An optical instrument on a rover must be set to the height of the leaves. It rides on an arm, and the arm's carriage clamps to this upright. Datum: the centre of the upright's lower face.

- Below: a flat foot with an M12 screw that rises 25 mm on the axis. Two 10 mm dowels, 17.5 mm before and behind it, rise 15 mm.
- Carriage: held by M6 screws. Its highest fixing reaches 267 mm above the arm's centre line.
- The arm must clamp anywhere from 50 to 450 mm up, without drilling.
- Load: 3 kg, 390 mm out from the axis, at 3 g. A shoot may also pull the instrument with 100 N, 555 mm up.
- The upright must not turn on its foot.
- No taller than 800 mm. Outdoors.
- One a year.

Clamping at any height without drilling calls for a continuous slot, and extruded T-slot profile has one on each side. It comes in bars, so the only work is a saw cut and one thread.

I take the 45 mm size in 6063-T6 with 10 mm slots. The shoot's pull gives 100 × 0.555 = 55.5 N·m at the foot, and the instrument at 3 g adds 88 × 0.39 = 34. On about 7,700 mm³ that is 12 MPa, and the upright bends less than a millimetre. Strength is ample. The size is set by the slot for the nuts, by a core that takes an M12 thread, and by a broad face to stand on.

The core is tapped 30 mm deep at the lower end for the 25 mm of screw. The dowels stand in the mouths of two opposite slots, 10 mm in 10.2, and stop the mast turning without a hole. At 735 mm long it lets the arm reach 468 mm.

CAD program (build123d, mm):

```python
"""Mast."""

from build123d import *

X = Vector(1, 0, 0)
Z = Vector(0, 0, 1)
UP = (Align.CENTER, Align.CENTER, Align.MIN)
CORE = {3: 2.5, 4: 3.3, 5: 4.2, 6: 5, 8: 6.8, 10: 8.5, 12: 10.2}
TOP = 750
TUBE = 20
LID_Z = TOP + TUBE
SLIM, SMALL, LARGE = 20, 30, 45  # slotted profiles
SLOT = {SLIM: (5.2, 1.8, 11, 6, 5), SMALL: (8.2, 2.2, 16.5, 9, 8), LARGE: (10.2, 6, 20, 13, 12)}  # opening, lip, room, depth, thread of the core
MAST_TOP = 1520
FOOT_H = 15


def box_points(x0, y0, x1, y1, r=0, r_top=None):
    r_top = r if r_top is None else r_top
    return [(x0, y0, r), (x1, y0, r), (x1, y1, r_top), (x0, y1, r_top)]


def outline(points):
    """A sketch through (x, y) or (x, y, corner radius)."""
    if sum(a[0] * b[1] - b[0] * a[1] for a, b in zip(points, [*points[1:], points[0]])) < 0:
        points = points[::-1]
    with BuildSketch(mode=Mode.PRIVATE) as sketch:
        Polygon(*[p[:2] for p in points], align=None)
        for x, y, r in (p for p in points if len(p) > 2 and p[2]):
            fillet(sketch.vertices().sort_by_distance((x, y, 0))[0], r)
    return sketch.sketch


def plate(points, thick, plane=Plane.XY, mode=Mode.ADD):
    extrude(plane * outline(points), thick, dir=plane.z_dir, mode=mode)


def window(points, thick, plane=Plane.XY):
    plate(points, thick, plane, Mode.SUBTRACT)


def bosses(d, spots, high, plane=Plane.XY, mode=Mode.ADD):
    with Locations(*[plane.location * Pos(*spot) for spot in spots]):
        Cylinder(d / 2, high, align=UP, mode=mode)


def holes(d, spots, deep, plane=Plane.XY):
    """Holes that start on the plane and run along its normal."""
    bosses(d, spots, deep, plane, Mode.SUBTRACT)


def facing(point, normal, x=X):
    return Plane(origin=point, z_dir=normal, x_dir=x)


CENTRE = [(0, 0)]


def profile_section(side):
    """Outline and corner voids of a profile with four T-slots."""
    opening, lip, room, depth, _ = SLOT[side]
    face, floor = side / 2, side / 2 - depth
    web = floor - 1.5
    half = [(face, opening / 2, 0.5), (face - lip, opening / 2), (face - lip, room / 2), (floor + room / 2 - web, room / 2), (floor, web)]
    quarter = [(p[0], -p[1], *p[2:]) for p in half] + half[::-1] + [(face, face, side / 15)]
    void = box_points(room / 2 + 2.5, room / 2 + 2.5, face - 2.5, face - 2.5, 1)
    turn = lambda points, k: [((c := complex(*p[:2]) * 1j ** k).real, c.imag, *p[2:]) for p in points]
    return [p for k in range(4) for p in turn(quarter, k)], [turn(void, k) for k in range(4) if side == LARGE]


def profile(side, length, tapped_ends=()):
    shape, voids = profile_section(side)
    thread = SLOT[side][4]
    plate(shape, length)
    for void in voids:
        window(void, length)
    holes(CORE[thread], CENTRE, length)
    for end in tapped_ends:
        holes(thread, CENTRE, 2.5 * thread, facing(Z * length * end, Z * (1 - 2 * end)))


MAST_L = MAST_TOP - LID_Z - FOOT_H

with BuildPart() as part:
    profile(LARGE, MAST_L, [0])

result = part.part
```
